A toothed belt drives the bending axis of a robot's wrist. Design the pulley on the reducer's input shaft.

Heights are from the outer face of the shaft's bearing.
- Shaft: 12 mm across, to 21.1 mm high, with a 4 mm key that stands 1.5 mm out from 4.1 to 18.1.
- Bearing: its inner ring is 20 mm across. A retainer and its screw heads, outside a 30 mm circle, rise to 2.9 mm.
- Belt: HTD 5M, 15 mm wide, running from 5.9 to 20.9. The motor's pulley has 32 teeth and guides the belt on both sides.
- Reduction: 1.25 to 1.
- The belt room has a radius of 54 mm; its cover is 25 mm high.
- Peak torque on this shaft: 9 N m, reversing.
- Dry and closed in. 300 a year.

The ratio asks for 32 × 1.25 = 40 teeth, which puts the outside at 62.5 mm. At 9 N m the belt pulls with 9/0.0318 = 283 N. I choose 6061-T6: it is light on a shaft that reverses all day. The key presses on its keyway with about 1,500/(10 × 1.5) = 100 MPa, well under the yield of some 275.

A 19 mm hub stands on the bearing's inner ring and lifts the rest over the retainer's screws, with about 1 mm between. The toothed face is 15.8 mm wide for the 15 mm belt. The motor's pulley already guides the belt, so one flange, 69 mm across on the bearing side, is enough, and the belt slips on from the open side.

The blank is turned and broached, and the 40 gaps are milled, 3.2 wide and 2.2 deep. Their tips have R 0.5, so that no sharp corner cuts into the belt. An M4 set screw, drilled in through a gap, bears on the key.

The model, in CadQuery:

```python
"""Driven pulley. z = 0 is the flange's face toward the teeth, 5.5 mm above the bearing's outer face; z points away from the bearing."""

import math
import cadquery as cq

KEY_HIGH = {4: 1.5, 5: 2, 6: 2.5}  # DIN 6885: how far a key stands out of its shaft
KEY_PLAY = 0.3
BELT_PITCH = 5
BELT_LINE = 0.57
PULLEY_GROOVE = (3.2, 2.2, 0.5)  # HTD 5M groove: wide, deep, radius at the teeth's tips
DRIVEN_TEETH = 40
BELT_FLOOR = 119
PULLEY_Y = 124.5
PULLEY_FACE = 15.8
SHAFT_D = 12
SHAFT_KEY = (4, 14)


def pulley_d(teeth):
    return round(teeth * BELT_PITCH / math.pi - 2 * BELT_LINE, 2)


PULLEY_SCREW = 8
SHAFT_KEY_TOP = SHAFT_D / 2 + KEY_HIGH[SHAFT_KEY[0]]
SCREW_D = 4

teeth = DRIVEN_TEETH
key = SHAFT_KEY[0]
wide, deep, tip = PULLEY_GROOVE
outside = pulley_d(teeth) / 2
bore = SHAFT_D / 2
hub, flange = 19 / 2, 69 / 2
low = BELT_FLOOR - PULLEY_Y
edge = 0.3

# A half section (radius, z), turned about z.
piece = (
    cq.Workplane("XZ")
    .polyline([
        (hub - edge, low), (hub, low + edge), (hub, -1.5),
        (flange - edge, -1.5), (flange, -1.5 + edge), (flange, -edge), (flange - edge, 0),
        (outside, 0), (outside, PULLEY_FACE - edge), (outside - edge, PULLEY_FACE),
        (bore + edge, PULLEY_FACE), (bore, PULLEY_FACE - edge), (bore, low + edge), (bore + edge, low),
    ])
    .close()
    .revolve(360, (0, 0, 0), (0, 1, 0))
)

toothed = (
    cq.Sketch()
    .circle(outside)
    .parray(outside - deep + wide / 2, 0, 360, teeth)
    .circle(wide / 2, mode="s")
    .reset()
    .vertices()
    .fillet(tip)
)
gaps = (
    cq.Workplane("XY")
    .circle(outside + deep)
    .extrude(PULLEY_FACE)
    .cut(cq.Workplane("XY").placeSketch(toothed).extrude(PULLEY_FACE))
)

keyway = (
    cq.Workplane("XY", origin=(0, 0, low))
    .box(SHAFT_KEY_TOP + KEY_PLAY, key, PULLEY_FACE - low, centered=(False, True, False))
)

screw_hole = (
    cq.Workplane("YZ", origin=(SHAFT_KEY_TOP, 0, PULLEY_SCREW))
    .circle(SCREW_D / 2)
    .extrude(outside - SHAFT_KEY_TOP)
)

result = piece.cut(gaps).cut(keyway).cut(screw_hole)
```
